Two cylinders raise the column of a demolition machine's arm, and this part pins the foot of one of them to the turret. Measured outward from the turret's middle plane, a 20 mm cheek begins at 116 mm and a 15 mm lug at 204 mm, both bored 60 mm. Between them sits the cylinder's bushed eye, 65 mm wide. The column swings just inside the cheek, so nothing may stand past 116 mm. The load reaches 146 kN when the relief valve opens, and the eye rocks on the part as the column moves. An 8 mm flag with a 52.4 mm hole lies on the lug's outer face and is screwed to it; it must keep the part from turning and from coming out. 24 a year, for outdoor use.

At 146 kN the eye's bush decides the diameter: 146,000 / (60 x 65) is 37 MPa, reasonable for a greased joint. Bending is milder. The supports' middles are 85.5 mm apart, which gives about 1.9 kN m and 91 MPa in a 60 mm pin.

The material is 42CrMo4, bought quenched and tempered, because the eye rocks on the surface and would soon wear a softer steel. The pin is turned, and centre holes at both ends let it be ground on the same axis.

The working length is 103 mm, from the cheek's inner face to the lug's outer face, so the column's side stays clear. The diameter is 0.08 mm under 60, to slide in by hand. Beyond the lug it steps down to a 52 mm spigot, 8 mm long, which is welded into the flag. The inner end is chamfered by 2 mm to find the second bore.

CAD program (FreeCAD, mm):

```python
"""Column cylinder pin."""

import FreeCAD as App
import Part
from FreeCAD import Vector

PIN_PLAY = 0.08
LEAD_IN = 1
CENTRE_HOLE, CENTRE_DEPTH = 6, 20  # pins are turned and ground between centres
FLAG_T = 8
FLAG_SHOULDER = 4

TURRET_INSIDE = 116
TURRET_LUG_INSIDE = 204
TURRET_LUG_T = 15
COLUMN_BASE_PIN = (60, TURRET_LUG_INSIDE + TURRET_LUG_T - TURRET_INSIDE)


def half_section(*corners):
    """Corners (radius, z) of a piece that is round about z."""
    points = [Vector(x, 0, z) for x, z in corners]
    return Part.Face(Part.makePolygon(points + points[:1]))


def flag_pin(diameter, grip):
    """Its spigot, at +z, is welded into a flag; the origin is the middle of the grip."""
    r, spigot, h, c = (diameter - PIN_PLAY) / 2, diameter / 2 - FLAG_SHOULDER, grip / 2, LEAD_IN
    tail = [(r, 2 * c - h), (r - 2 * c, -h), (0, -h)]
    section = half_section((0, h + FLAG_T), (spigot, h + FLAG_T), (spigot, h), (r, h), *tail)
    piece = section.revolve(Vector(0, 0, 0), Vector(0, 0, 1), 360)
    for z in (-h, h + FLAG_T - CENTRE_DEPTH):
        piece = piece.cut(Part.makeCylinder(CENTRE_HOLE / 2, CENTRE_DEPTH, Vector(0, 0, z)))
    return piece


result = flag_pin(*COLUMN_BASE_PIN)
Part.show(result)
```
